Right-hand wall of a drawer box in a bathroom cabinet. Take depths from the inner face of the drawer front and heights from the runner's centreline.

The runner's moving member lies on the outer face, with three 6.3 mm screws at depths 39, 167 and 295, which reach 11.8 mm in. The front takes a connector bolt at height 25 and 8 mm dowels at −7 and 57, on this wall's mid-plane. A 16 mm back meets the inner face from depth 300 to 316, with bolt and dowels at the same three heights. An 8 mm drawer bottom, with its underside at −35, enters the inner face by 6 mm.

Keep within heights −65 and 94 and depth 385. The drawer with contents weighs 30.5 kg, half of it on this wall, and it is pulled out 350 mm. Wet bottles are likely. Each unit has two drawers: 20,000 a year.

About 150 N passes from the drawer bottom through this wall into three runner screws. They need nearly 12 mm of grip, which 16 mm moisture-resistant MDF gives with 5 mm pilots 12.5 mm deep.

The wall is 350 mm long and 120 mm high, from 45 below the runner's centreline to 75 above. It runs 34 mm past the back, so the rearmost runner screw still has 55 mm of board behind it.

The groove for the bottom is 8.5 mm wide and 6.5 mm deep, under half the thickness, and leaves a 10 mm ledge below. It runs the full length, so it is cut in one straight pass.

The front joint has one cam between two dowels. The cam pocket opens inward, where the closed drawer hides it. The back needs only a bolt hole and two dowel holes in the inner face. Tape covers the top edge, where drips land.

The part in CadQuery (millimetres):

```python
"""Right drawer side.

x = 0 is its mid-plane, with the inner face at -x; y = 0 is its rear end, at depth 350; z = 0 is its lower edge, 45 below the runner's centreline.
"""

import cadquery as cq

T = 16
IN_GROOVE, GROOVE_PLAY = 6, 0.5
GROOVE_DEPTH = IN_GROOVE + GROOVE_PLAY
GRID = 32
CAM_D, CAM_DEPTH, CAM_REACH, CAM_BORE = 15, 12.5, 34, 28
DOWEL_D = 8
DOWEL_BORE = 21
PILOT_D, PILOT_DEPTH = 5, 12.5  # for cam bolts and Euro screws
FRONT_PLAY = 2
RUNNER_L = 350
RUNNER_HOLES, RUNNER_Z = [(x, 0) for x in (37, 165, 293)], 45
BOX_D, BOX_H, BOX_CAM_Z = RUNNER_L, 120, 70
BOX_BACK_INSET = 34  # leaves 108 mm from the back to the bathroom's wall for the angle valves
FLOOR_Z, FLOOR_T = 10, 8
FLOOR_GROOVE_Z = FLOOR_Z + (FLOOR_T + GROOVE_PLAY) / 2
BACK_Y = -BOX_BACK_INSET - T / 2  # the middle of the back's end
DOWEL_ZS = (BOX_CAM_Z - GRID, BOX_CAM_Z + GRID)


def holes(plane, origin, spots, d, depth):
    """The drillings from one face; a negative depth runs against the plane's normal."""
    return cq.Workplane(plane, origin=origin).pushPoints(spots).circle(d / 2).extrude(depth)


inner, outer, front = (-T / 2, 0, 0), (T / 2, 0, 0), (0, -BOX_D, 0)

panel = cq.Workplane("XY").box(T, BOX_D, BOX_H).translate((0, -BOX_D / 2, BOX_H / 2))

# the back's cam bolt and dowels
panel = panel.cut(holes("YZ", inner, [(BACK_Y, BOX_CAM_Z)], PILOT_D, PILOT_DEPTH))
panel = panel.cut(holes("YZ", inner, [(BACK_Y, z) for z in DOWEL_ZS], DOWEL_D, PILOT_DEPTH))

# the runner's Euro screws
runner_spots = [(FRONT_PLAY - BOX_D + x, RUNNER_Z + z) for x, z in RUNNER_HOLES]
panel = panel.cut(holes("YZ", outer, runner_spots, PILOT_D, -PILOT_DEPTH))

# the drawer front's cam, bolt and dowels
panel = panel.cut(holes("YZ", inner, [(CAM_REACH - BOX_D, BOX_CAM_Z)], CAM_D, CAM_DEPTH))
panel = panel.cut(holes("XZ", front, [(0, BOX_CAM_Z)], DOWEL_D, -CAM_BORE))
panel = panel.cut(holes("XZ", front, [(0, z) for z in DOWEL_ZS], DOWEL_D, -DOWEL_BORE))

# the groove for the drawer bottom
groove = (
    cq.Workplane("XY")
    .box(GROOVE_DEPTH, BOX_D, FLOOR_T + GROOVE_PLAY)
    .translate((-(T - GROOVE_DEPTH) / 2, -BOX_D / 2, FLOOR_GROOVE_Z))
)

result = panel.cut(groove)
```
